Glaze the two small windows in the cab's left front quarter. They are in one flat wall, 1.6 mm thick, and the glazing goes in from inside.

The datum is the lower front corner of the larger window, on the wall's inner face. Sizes run forward along the wall, then up.
- Larger window: (0, 0), (0, 7.5), (−23.5, 25.5), (−29, 25.5), (−29, 10.5), (−23.5, 2), corners rounded 1.5.
- Smaller window: (4.5, 4), (15, −4), (4.5, −4), corners rounded 0.8.

The openings are cut straight sideways through the slanted wall. Towards the outside they shift about 0.6 rearward and 0.4 down. The inner wall stays flat for at least 2 mm round both windows, 4 mm ahead of the smaller one's tip and 5 mm below them, and 2 mm is free behind it.

There is no working load, but a child must not be able to push it loose. We need 50,000 a year, tinted.

One piece can close both windows, which saves a second mould and a second cementing. I mould it in tinted PC, which is clear and does not splinter.

A plate 1.1 mm thick lies against the inside of the wall and reaches past both openings. Its overlap is the cemented seam. It fits in the 2 mm behind the wall.

In the larger window a pane rises 0.7 mm from the plate. It locates the piece while the cement sets and brings the glass nearer the surface. Its outline is 0.4 mm smaller all round and its sides lean 10°. That lets it enter an opening that shifts sideways through the wall.

The small triangle has only the flat plate behind it. The plate's cemented face is the parting plane, and its edge has 3° of draft.

The model, in CadQuery:

```python
"""Left quarter glazing.

It is drawn as the right-hand piece and mirrored at the end. In the result x points rearward along the wall, y up along it and z outward; the brief's datum lies at (-21.05, 14.85, 0).
"""

import cadquery as cq

PANE, PANE_RISE = 1.1, 0.7
QUARTER_LIGHT = [(-8.5, 40), (-3, 40), (20.5, 22), (20.5, 14.5), (-3, 16.5), (-8.5, 25)]
OUTLINE = [(-9.2, 41.5), (-2, 41.5), (39.5, 9.6), (24, 9.6), (-3.4, 15.6), (-9.2, 25)]

# A clear plate that is cemented behind a wall; z = 0 is the wall's inside.
outline = (
    cq.Sketch()
    .polygon(OUTLINE + OUTLINE[:1])
    .vertices("not >X")
    .fillet(1)
    .reset()
    .vertices(">X")
    .fillet(0.5)
    .reset()
)
plate = cq.Workplane("XY").placeSketch(outline).extrude(-PANE, taper=3)

# Its pane is raised into the opening, with 0.4 of clearance all round.
light = cq.Wire.makePolygon([cq.Vector(u + 0.55, v + 0.35, 0) for u, v in QUARTER_LIGHT], close=True)
light = light.fillet(1.5, light.Vertices())
pane = cq.Workplane("XY").add(light).toPending().offset2D(-0.4).extrude(PANE_RISE, taper=10)

right = plate.union(pane)

result = right.mirror("YZ")
```
